A shaft coupling turns at up to 2,400 rpm inside a housing. Its clamp screws are reached through a window in the top, which needs a cover that keeps out fingers and dust.

From the window's centre:
- window 35 mm long and 19 mm wide
- M3 threads at ±21 mm along its length
- flat top surface 54 mm long and 55 mm wide; at one end a flange rises 1.5 mm

It is removed with a hand key whenever the coupling is serviced, and nothing should catch on sleeves or leads. It carries no load beyond a hand leaning on it. 180 a year.

A plain bar covers the window: 52 × 34 mm, 2.5 mm thick, milled from 6061-T6. It overlaps the opening by 8.5 mm at each end and 7.5 mm at each side, and that flat contact keeps dust out without a gasket. It leaves 1 mm to the flange, so the lid drops in freely.

The thickness follows from the screws and the ends' bevels. An M3 countersink here is about 1.7 mm deep, which leaves 0.8 mm of metal beneath it. Across the 19 mm opening, a hand leaning with 200 N stresses the lid to about 26 MPa, a tenth of the alloy's yield. Sunk heads leave nothing to catch on.

Both long edges are bevelled at 30 degrees, from 1 mm high at the rim to the full height, so sleeves and leads slide over. The ends are bevelled too. On a lid 3.5 mm thick, square ends would catch a sleeve or lead pulled lengthwise: they would stand 2 mm above the flange, and the full 3.5 mm above the flat top at the other end. A bevel of 2.5 mm within the 1.6 mm beside the countersinks would be too steep for a rubber lead to climb. At 2.5 mm thick, the ends slope 1.5 mm down and 1.2 mm out, about 51 degrees, to the same 1 mm rim as the long edges, which leaves 0.4 mm beside the countersinks. That rim lies 0.5 mm below the top of the flange. Two screws are enough for a cover that carries no load, and they make service quick.

CAD program (build123d, mm):

```python
"""Coupling lid."""

import math
from types import SimpleNamespace
from build123d import *

CLEARANCE = {3: 3.4, 4: 4.5, 5: 5.5, 6: 6.6}
SUNK_HEAD = 6.72  # ISO 10642 M3
MGW12H = SimpleNamespace(name="MGW12H", length=60.4, steel=45.6, holes=28, grams=103)
LID_WIDTH, LID_THICK, LID_BEVEL, LID_END_RUN, LID_SCREW_INSET = 34, 2.5, 1.5, 1.2, 5
SERVO_400 = SimpleNamespace(side=60, pilot=50, circle=70, screw=5, flange=7, case=63, brake=0, cap=22, shaft=14, shaft_length=30, outlet=48, leads=2, crown=(2.5, 3))
NARROW = SimpleNamespace(half=30, seat=47.5, body=49, nut=40, mounts=(30, 43), clamp=16.5, housing=62, flange=8, coupling=(34, 34), servo=SERVO_400, runner=MGW12H, prefix="")
NZ = (0, 0, -1)
BOTH = (-1, 1)
STANDING = (Align.CENTER, Align.CENTER, Align.MIN)


def trace(corners):
    """The lines and arcs (start, end, radius) round corners (u, v) or (u, v, radius); a positive radius turns left."""
    turns = []
    for before, (u, v, *r), after in zip([corners[-1], *corners], corners, [*corners[1:], corners[0]]):
        a, b = math.atan2(v - before[1], u - before[0]), math.atan2(after[1] - v, after[0] - u)
        turn = (b - a + math.pi) % math.tau - math.pi
        radius = r[0] if r else 0
        back = radius * math.tan(abs(turn) / 2)
        turns.append(((u - back * math.cos(a), v - back * math.sin(a)), (u + back * math.cos(b), v + back * math.sin(b)), math.copysign(radius, turn)))
    path = []
    for turn, following in zip(turns, [*turns[1:], turns[0]]):
        path += [turn, (turn[1], following[0], 0)]
    return [step for step in path if math.dist(step[0], step[1]) > 1e-6]


def outline(corners):
    with BuildLine(mode=Mode.PRIVATE) as rim:
        for start, end, radius in trace(corners):
            RadiusArc(start, end, -radius) if radius else Line(start, end)
    return Face(Wire(rim.edges()))


def mirrored(half):
    return [*half, *[(-u, *rest) for u, *rest in reversed(half)]]


def holes(mouths, into, d, depth, lead_in=0):
    with Locations(*[Plane(mouth, z_dir=into) for mouth in mouths]):
        Cylinder(d / 2, depth, align=STANDING, mode=Mode.SUBTRACT)
        if lead_in:
            Cone(d / 2 + lead_in, d / 2, lead_in, align=STANDING, mode=Mode.SUBTRACT)


def countersunk(mouths, into, through, below=0):
    holes(mouths, into, CLEARANCE[3], through, lead_in=(SUNK_HEAD - CLEARANCE[3]) / 2 + below)


def lid_length(s):
    return s.housing - s.flange - 2


def lid_holes(s, middle, z):
    return [(middle + side * (lid_length(s) / 2 - LID_SCREW_INSET), 0, z) for side in BOTH]


s = NARROW

run = LID_BEVEL / math.tan(math.radians(30))
with BuildPart() as lid:
    with BuildSketch(Plane.YZ):
        add(outline(mirrored([(LID_WIDTH / 2, 0), (LID_WIDTH / 2, LID_THICK - LID_BEVEL), (LID_WIDTH / 2 - run, LID_THICK)])))
    extrude(amount=lid_length(s) / 2, both=True)
    with BuildSketch(Plane.XZ):  # the ends' bevels are steeper, to stay clear of the countersinks
        add(outline(mirrored([(lid_length(s) / 2, 0), (lid_length(s) / 2, LID_THICK - LID_BEVEL), (lid_length(s) / 2 - LID_END_RUN, LID_THICK)])))
    extrude(amount=LID_WIDTH, both=True, mode=Mode.INTERSECT)
    countersunk(lid_holes(s, 0, LID_THICK), NZ, LID_THICK)

result = lid.part
```
